An 11.8 t punch press stands on levelling bolts beside its two upright side plates, and a beam along the foot of each plate passes the weight to them. Measured from the plate's outer face and lower edge, the beam has 3500 mm of length to follow; it must carry three foot plates, each 295 mm long and 35 mm thick, whose inner edges are 100 mm out and whose undersides are 2 mm up, with gussets above them to 144 mm, and the bolts stand 220 mm out. On an uneven floor three of the six bolts may carry everything, and the one that is alone on its side then bears half, 11,800 × 9.81 / 2 = 58 kN; the yearly number is 120.

The bolts push up 220 mm outside the plate, so each foot tries to twist the beam as well as lift it. A closed box resists twist far better than an open channel, and rectangular tube is one already. I saw it to 3500 mm from S355, and it is welded to the side plate.

The section is 100 x 160 mm with 12.5 mm walls. Its 100 mm width spans from the plate to the feet. Its 160 mm height has 25 mm corner radii, so the flat side runs from 25 to 135 mm. The gussets end 9 mm above it, where the corner has curved 1.7 mm away from them, and their welds fill that gap. The foot plates meet the flat side with the upper 12 mm of their edges; below that the corner leaves a groove, which is welded too.

The twist reaches the plate as a push and a pull, 110 mm apart at the edges of the flat side: 58 × 220 / 110 = 116 kN. Spread over one foot's length, that is 116,000 / (295 × 12.5) = 31 N/mm² of direct stress in the top and bottom walls. They also bend as they pass on the lift. Each takes half of it across 87.5 mm, held at both ends: 29,000 × 43.75 / (295 × 12.5² / 6) = 165 N/mm². Together that is 196 N/mm², where S355 yields at 355. The tube beyond a foot helps, but the rear foot ends only 10 mm from the tube's end.

Walls of 8 mm would be too thin in either steel: they would span 92 mm, and bend at 29,000 × 46 / (295 × 8² / 6) = 424 N/mm². S235 yields at 235, which would leave the 12.5 mm walls only a fifth in hand; S355 yields at 1.8 times their stress. That still has to be tested.

Running the full length, the tube also joins the three feet into one straight base.

The part in build123d (millimetres):

```python
"""Sill. x runs along it and z up from the side plate's lower edge; y = 0 is the middle of its width, 50 mm out from the plate's outer face."""

import math
from build123d import *

FRAME_X0 = 300
FRAME_X1 = 3800
SILL_W, SILL_H, SILL_WALL = 100, 160, 12.5  # S355; the walls bend under the feet
ADD = Mode.ADD
CUT = Mode.SUBTRACT


def oblong(u0, u1, v0, v1, r=0):
    return [(u0, v0, r), (u1, v0, r), (u1, v1, r), (u0, v1, r)]


def section(axis, level):
    """The plane across an axis; its coordinates are (y, z), (x, z) or (x, y)."""
    return {"x": Plane.YZ.offset(level), "y": Plane.XZ.offset(-level), "z": Plane.XY.offset(level)}[axis]


def profile(plane, corners):
    """A sketch through corners (u, v) or (u, v, radius)."""
    with BuildSketch(plane) as sketch:
        Polygon(*[c[:2] for c in corners], align=None)
        for u, v, r in [c for c in corners if len(c) == 3 and c[2]]:
            fillet(sketch.vertices().sort_by_distance((u, v, 0))[0], r)
    return sketch.sketch


def slab(plane, corners, depth, mode=ADD):
    add(extrude(profile(plane, corners), abs(depth), dir=plane.z_dir * math.copysign(1, depth), mode=Mode.PRIVATE), mode=mode)


def prism(axis, corners, a, b, mode=ADD):
    slab(section(axis, a), corners, (a - b) if axis == "y" else (b - a), mode)


def tube(axis, u0, u1, v0, v1, wall, a, b):
    prism(axis, oblong(u0, u1, v0, v1, 2 * wall), a, b)
    prism(axis, oblong(u0 + wall, u1 - wall, v0 + wall, v1 - wall, wall), a, b, CUT)


with BuildPart() as p:
    tube("x", -SILL_W / 2, SILL_W / 2, 0, SILL_H, SILL_WALL, 0, FRAME_X1 - FRAME_X0)

result = p.part
```
